A camera head is rolled by a small motor beside its axis, while a slip ring on the axis passes its leads. This part holds both in line with the gears. Datum: the roll axis, y up.
- Slip ring: boss 12.5 at (0, 0), M2 screws at (±9, 0) that reach 2.5 into this part.
- Motor, 0.3 N m: boss 6 at (0, −16), M2 screws at (±5.5, −16) put in from the gears' side.
- Housing: a round recess of 49; 3 mm dowels at (±12, 15); M3 threads at (±18, 6) and (0, 19).
- A sensor's lead in a 4 mm sleeve passes at (−17.5, −10).
- Dry gas must pass between the two sides near (0, 11).
- Sealed and dry; 60 a year.

Gear centres are what this plate is for: pinion and wheel mesh properly only if motor and axis stay 16 mm apart. So the bosses locate both units, and the two dowels locate the plate; the screws, in clearance holes, only clamp.

Everything lies in one plane, so it is laser cut from 6061 sheet. But a laser can put a hole 0.1 out of place, and a reamer only follows the hole it finds. So the holes for the two bosses and the dowels are left out of that cut, and are drilled and then bored or reamed on a mill, all in one clamping; the slip ring's M2 holes are drilled 1.6 there and tapped. Three millimetres is enough for the slip ring's M2 screws to hold 2.5 in tapped holes. At 48 across it drops into the recess with half a millimetre round it.

The plate closes off the gears' room, and the slip ring fills its middle, so the gas would have no sure way through. A hole of 1.5 at (0, 11) gives it one. The sensor's lead has a 4 mm hole, lined by its sleeve so that the edge can't cut it.

CAD program (FreeCAD, mm):

```python
"""Roll plate. Sits on two dowels, and locates the roll motor and the slip ring by their bosses."""

import FreeCAD as App
import Part
from FreeCAD import Vector

CLEARANCE = {1.6: 1.8, 2: 2.4, 2.5: 2.9, 3: 3.4, 4: 4.5, 5: 5.5, 6: 6.6}  # ISO 273
RUN = 0.05
DOWEL_D = 3
HEAD_MODULE = 0.5
HEAD_TEETH = (18, 46)
HEAD_CENTRES = HEAD_MODULE * sum(HEAD_TEETH) / 2
ROLL_PLATE = (48, 3)
ROLL_POSTS = [(-18, 6), (18, 6)]
ROLL_SCREW = (0, 19)
ROLL_DOWELS = [(s * 12, 15) for s in (1, -1)]
HOME_AT = (-17.5, -10)
ROLL_MOTOR_SCREWS = 11
SLIP_RING_D = 12.5
SLIP_RING_SCREWS = 18
GAS_WAY = 1.5
PLATE_GAS_AT = (0, 11)
LEAD_BORE = 4


def bores(diameter, *places):
    return [Part.makeCylinder(diameter / 2, ROLL_PLATE[1], Vector(x, y, 0)) for x, y in places]


plate = Part.makeCylinder(ROLL_PLATE[0] / 2, ROLL_PLATE[1])
holes = bores(SLIP_RING_D, (0, 0))
holes += bores(DOWEL_D + RUN, *ROLL_DOWELS)
holes += bores(LEAD_BORE, HOME_AT)
holes += bores(GAS_WAY, PLATE_GAS_AT)
holes += bores(6, (0, -HEAD_CENTRES))
holes += bores(CLEARANCE[2], *[(s * ROLL_MOTOR_SCREWS / 2, -HEAD_CENTRES) for s in (-1, 1)])
holes += bores(CLEARANCE[3], *ROLL_POSTS, ROLL_SCREW)
holes += bores(2, *[(s * SLIP_RING_SCREWS / 2, 0) for s in (-1, 1)])

result = plate.cut(holes)
Part.show(result)
```
